Design the end fitting of a drone's outer arm, which swings 115.5 degrees to the left (toward +y) about a vertical pivot and locks when straight.

Positions in mm with the arm open: x outward from the joint face, y left, z up from the tube's axis. The outer tube, 30 mm outside, starts at x 11. The pivot is a 5 mm screw at x 5, y 18. This part fills z -12 to 12.5 there, between two 10 mm friction washers. The fixed half has a flat face at x -0.5, with two 12 mm wide lands at x 0, above and below the cable opening. A hardened tongue, 11 wide and 5 thick, sits at y -20, z -9.2 to -4.2; its tail reaches x 9.5 and has a 4 mm cross hole at x 5. It must be replaceable.

A 10 mm cable bundle runs through. Lift bends the joint with 23 N m and pulls the tongue with 500 N. The lock screw draws the tongue toward the fixed half with 1,180 N when hand tight, at 1.5 N m; tongue, pin and cheeks must bear the 2,000 N of 2.5 N m. Make 1,200 a year.

One 6061-T6 piece joins tube, knuckle and tongue. It is milled, with the pivot and tongue-pin holes in the same set-up, because their spacing decides how the lock meets its seat.

The knuckle has a 5 mm radius about the pivot, so it just reaches the joint face and clears the fixed face, 0.5 mm further back, as it turns. Its heel is cut back at 28.5 degrees, which leaves 3 degrees of clearance at full fold.

The tongue's tail lies in a slot 5.1 mm high between two cheeks of about 3 mm. A 4 mm pin hole runs through both, so the pin can be driven out and a worn tongue replaced. The lock screw pulls harder than lift: at its 2,000 N the pin bears on the cheeks with 2000 / (4 x 5.9) = 85 MPa, and 6061-T6 yields at 240 MPa or more.

The cable bore is 22 mm with a 1.5 mm rounded mouth. The tube goes 31 mm into a slit sleeve, held by an M3 pinch screw and a rivet on either side.

CAD program (CadQuery, mm):

```python
"""Moving hinge half. Drawn open; the tongue is pinned between two cheeks. Folded, the knuckle's heel stays clear of the fixed face: the motor housing at the arm's outer end meets the next arm first."""

import math
import cadquery as cq

FOLD = 115.5
M3 = 3
M3_CLEAR = 3.4
LEAD_IN = 0.5
SOCKET_PLAY = 0.15  # drawn tube is within 0.1; the pinch screws close the rest
COLLAR_WALL = 2
LUG_W, LUG_L, LUG_SCREW, LUG_END = 11, 8, 4.5, 8.5
LUG_ROOT = 5.2
SLIT_W, SLIT_L = 2, 22
TUBE_D = 30
SLEEVE_R = TUBE_D / 2 + COLLAR_WALL
SLEEVE_L = 31
CABLE_BORE, CABLE_ROUND = 22, 1.5
RIVET_HOLE = 3.3
RIVET_FROM_END = 13
HINGE_H = 35
MOVING_T = 11
PIVOT = (5, 18)
PIVOT_D = 5
EAR_R = 6
EAR_HIGH = 13
KNUCKLE_R, KNUCKLE_LOW, KNUCKLE_ROOT, HEEL_RELIEF = PIVOT[0], -12, 3.1, 3
THRUST_WASHER = (10, 5.3, 0.5)
KNUCKLE_HIGH = EAR_HIGH - THRUST_WASHER[2]
LOCK = (-6, -20)
TONGUE_W = 11
TONGUE_H = 5
TONGUE_Z = -9.2
CHEEK_T = 3
TONGUE_TAIL, TONGUE_PLAY, TONGUE_PIN_X, TONGUE_PIN = 9.5, 0.1, 5, (4, 2.4, 12)  # ISO 8752 spring pin
NOTCH_Y = -12.8
NOTCH_CORNER = 2.1
DOWN = (0, 0, -1)


def sin(angle):
    return math.sin(math.radians(angle))


def cos(angle):
    return math.cos(math.radians(angle))


def turned(angle, x, y):
    return x * cos(angle) - y * sin(angle), x * sin(angle) + y * cos(angle)


def facing(point, z, x=None):
    """A place at point whose Z points along z."""
    return cq.Location(cq.Plane(origin=point, xDir=x, normal=z))


def tan(angle):
    return math.tan(math.radians(angle))


def turning(profile):
    """A body of revolution about Z through (radius, height) points."""
    return cq.Workplane("XZ").polyline(profile).close().revolve(360, (0, 0), (0, 1))


def sleeve(radius, length):
    """A collar whose mouth is at z = 0; behind the lug only a low pad stays."""
    lug = cq.Workplane().box(radius + LUG_END, LUG_W, length, centered=(False, True, False))
    behind = cq.Workplane().box(LUG_END, 2 * radius, length, centered=(False, True, False))
    return (
        cq.Workplane()
        .circle(radius)
        .extrude(-length)
        .union(lug.translate((0, 0, -length)))
        .edges("|Z")
        .filter(lambda e: 0 < e.Center().x < radius and abs(e.Center().y) > 1)
        .fillet(LUG_ROOT)
        .edges("|Z and >X")
        .fillet(1.5)
        .cut(behind.translate((radius + 0.5, 0, -LUG_L - length)))
    )


def bore(d, depth):
    """The room of a socket whose mouth is at z = 0, with its lead-in."""
    r = (d + SOCKET_PLAY) / 2
    return turning([(0, 0), (0, -depth), (r, -depth), (r, -LEAD_IN), (r + LEAD_IN, 0)])


def pinch_hole(reach=LUG_W):
    """The room of a pinch screw along Z: clear above the slit, tapped M3 below it."""
    return turning([(0, reach), (0, -reach), (M3 / 2, -reach), (M3 / 2, 0), (M3_CLEAR / 2, 0), (M3_CLEAR / 2, reach)])


def pinch_place(radius):
    return facing((radius + LUG_SCREW, 0, -LUG_L / 2), (0, 1, 0))


def sleeve_room(d, depth):
    """What is cut from a sleeve: bore, slit, pinch screw and rivet holes."""
    radius = d / 2 + COLLAR_WALL
    slit = cq.Workplane("YZ").slot2D(2 * SLIT_L, SLIT_W, 90).extrude(radius + LUG_END)
    rivets = (
        cq.Workplane("XZ", origin=(0, 0, RIVET_FROM_END - depth))
        .circle(RIVET_HOLE / 2)
        .extrude(radius + 1, both=True)
    )
    return (
        bore(d, depth)
        .union(slit)
        .union(pinch_hole().val().moved(pinch_place(radius)))
        .union(rivets)
    )


MOVING_MOUTH = facing((MOVING_T + SLEEVE_L, 0, 0), (1, 0, 0), DOWN)


def cable_way(d, depth):
    """The room of a hinge half's cable bore; its mouth at z = 0 is rounded for the leads."""
    r = d / 2
    return (
        cq.Workplane("XZ")
        .moveTo(r + CABLE_ROUND, 0)
        .lineTo(0, 0)
        .lineTo(0, -depth)
        .lineTo(r, -depth)
        .lineTo(r, -CABLE_ROUND)
        .threePointArc(
            (r + CABLE_ROUND * (1 - cos(45)), -CABLE_ROUND * (1 - sin(45))),
            (r + CABLE_ROUND, 0),
        )
        .close()
        .revolve(360, (0, 0), (0, 1))
    )


TONGUE_PIN_AT, TONGUE_SLOT_Z = (TONGUE_PIN_X, LOCK[1]), TONGUE_Z - TONGUE_PLAY / 2

lock_side, heel_way = LOCK[1] - TONGUE_W / 2, 90 - FOLD - HEEL_RELIEF
heel = cq.Vector(*PIVOT) + cq.Vector(*turned(heel_way, 0, KNUCKLE_R))
heel_end = (MOVING_T, heel.y + (MOVING_T - heel.x) * tan(heel_way))

knuckle = (
    cq.Workplane()
    .box(MOVING_T, PIVOT[1] + EAR_R, KNUCKLE_HIGH - KNUCKLE_LOW, centered=False)
    .translate((0, 0, KNUCKLE_LOW))
)
cheeks = (
    cq.Workplane()
    .box(MOVING_T, -lock_side, TONGUE_H + 2 * CHEEK_T, centered=False)
    .translate((0, lock_side, TONGUE_Z - CHEEK_T))
)
outline = (
    cq.Workplane()
    .moveTo(0, PIVOT[1])
    .lineTo(0, lock_side)
    .lineTo(MOVING_T, lock_side)
    .lineTo(*heel_end)
    .lineTo(heel.x, heel.y)
    .threePointArc((PIVOT[0], PIVOT[1] + KNUCKLE_R), (0, PIVOT[1]))
    .close()
    .extrude(HINGE_H / 2, both=True)
)
notch = (
    cq.Workplane()
    .box(TONGUE_TAIL + TONGUE_PLAY, -lock_side, TONGUE_H + TONGUE_PLAY, centered=False)
    .edges("|X")
    .fillet(NOTCH_CORNER)
    .translate((0, NOTCH_Y + lock_side, TONGUE_SLOT_Z))
)
pivot_hole = cq.Workplane().center(*PIVOT).circle(PIVOT_D / 2).extrude(HINGE_H / 2, both=True)
pin_hole = cq.Workplane().center(*TONGUE_PIN_AT).circle(TONGUE_PIN[0] / 2).extrude(HINGE_H / 2, both=True)

half = (
    cq.Workplane("YZ")
    .circle(SLEEVE_R)
    .extrude(MOVING_T)
    .union(knuckle)
    .union(cheeks)
    .edges("|X")
    .filter(lambda e: abs(e.Center().y) < SLEEVE_R)
    .fillet(KNUCKLE_ROOT)
    .intersect(outline)
    .union(sleeve(SLEEVE_R, SLEEVE_L + MOVING_T).val().moved(MOVING_MOUTH))
    .cut(sleeve_room(TUBE_D, SLEEVE_L).val().moved(MOVING_MOUTH))
    .cut(cable_way(CABLE_BORE, MOVING_T).val().moved(facing((0, 0, 0), (-1, 0, 0))))
    .cut(pivot_hole)
    .cut(notch)
    .cut(pin_hole)
)

result = half
```
